- One of two crossed bows that keep ladders and crates off the glass globe of a ship's lamp.
- Datum: the flat feet under the globe's ring, z = 0, down; lamp axis at the centre.
- Held at two opposite feet by M4 studs at radius 101, each 4.5 mm to one side of the bow's plane, turned 180° from each other. They stand out 10 mm; a 1 mm washer, 0.9 mm spring washer and 3.2 mm nut go on each.
- Glass: Ø154 at the ring, narrowing to Ø152 at 61 mm down, then a half sphere with its tip at 137 mm. Keep 5 mm clear.
- The second bow passes beneath at right angles, and two hoops lie round both.
- Room: radius 110 mm, depth 180 mm.
- Salt air, hosing.
- 1,500 a year.

A single bent wire needs no end fittings. I use hard-drawn 316 stainless, 3.5 mm thick: it resists salt uncoated and springs back from light knocks. On the stud, wire, washers and nut add up to 8.6 mm, within the 10 mm available.

Each end curls 190° round its stud into an open eye, 5.5 mm inside. An open eye can be bent on a CNC wire bender and still slips over the stud. A tight knee then turns the wire down at 89 mm radius.

The sides follow the globe: a short straight leg, a gentle 300 mm arc, a 7 mm straight and a round tip. The closest point to the glass is 6.9 mm away, about 78 mm down. At the tip the wire's underside is 163 mm down, which leaves 22 mm above it to the glass and room below for the second bow.

CAD program (CadQuery, mm):

```python
"""Inner bow."""

import cadquery as cq
from math import cos, radians, sin, tan

WIRE, GUARD_H, BOW_R, STUD_R, EYE_R, KNEE_R = 3.5, 166.5, 89, 101, 4.5, 5
EYE_ANGLE, EYE_TAIL = 190, 7  # an open eye
FLANK_R = 300
FLANK_ANGLE = 15
FLAT = 7


def bow_sizes(outer):
    """Leg, flat and tip radius of a bow; the outer one crosses under the inner, so its flats are longer."""
    angle = radians(FLANK_ANGLE)
    tip = (BOW_R - FLANK_R * (1 - cos(angle)) - FLAT * sin(angle)) / cos(angle)
    leg = GUARD_H - 2 * WIRE - KNEE_R - FLANK_R * sin(angle) - FLAT * cos(angle) - tip * (1 - sin(angle))
    more = outer * WIRE / (cos(angle) - tan(angle) * (1 - sin(angle)))
    return leg, FLAT + more, tip - more * tan(angle)


outer = False

leg, flat, tip = bow_sizes(outer)
angle = radians(FLANK_ANGLE)
side = (
    cq.Workplane("XZ")
    .moveTo(STUD_R, -WIRE / 2)
    .lineTo(BOW_R + KNEE_R, -WIRE / 2)
    .tangentArcPoint((-KNEE_R, -KNEE_R))
    .line(0, -leg)
    .tangentArcPoint((-FLANK_R * (1 - cos(angle)), -FLANK_R * sin(angle)))
    .polarLine(flat, -90 - FLANK_ANGLE)
    .tangentArcPoint((-tip * cos(angle), -tip * (1 - sin(angle))))
    .wire()
)
hook_end = (
    STUD_R + EYE_R * sin(radians(EYE_ANGLE)),
    EYE_R * (1 - cos(radians(EYE_ANGLE))),
)
eye = (
    cq.Workplane("XY", origin=(0, 0, -WIRE / 2))
    .moveTo(STUD_R, 0)
    .threePointArc((STUD_R + EYE_R, EYE_R), hook_end)
    .polarLine(EYE_TAIL, EYE_ANGLE)
    .wire()
)
half = side.edges().vals() + eye.edges().vals()
path = cq.Wire.assembleEdges(
    half + [edge.rotate(cq.Vector(0, 0, 0), cq.Vector(0, 0, 1), 180) for edge in half]
)

result = (
    cq.Workplane(cq.Plane(origin=path.positionAt(0), normal=path.tangentAt(0)))
    .circle(WIRE / 2)
    .sweep(path)
)
```
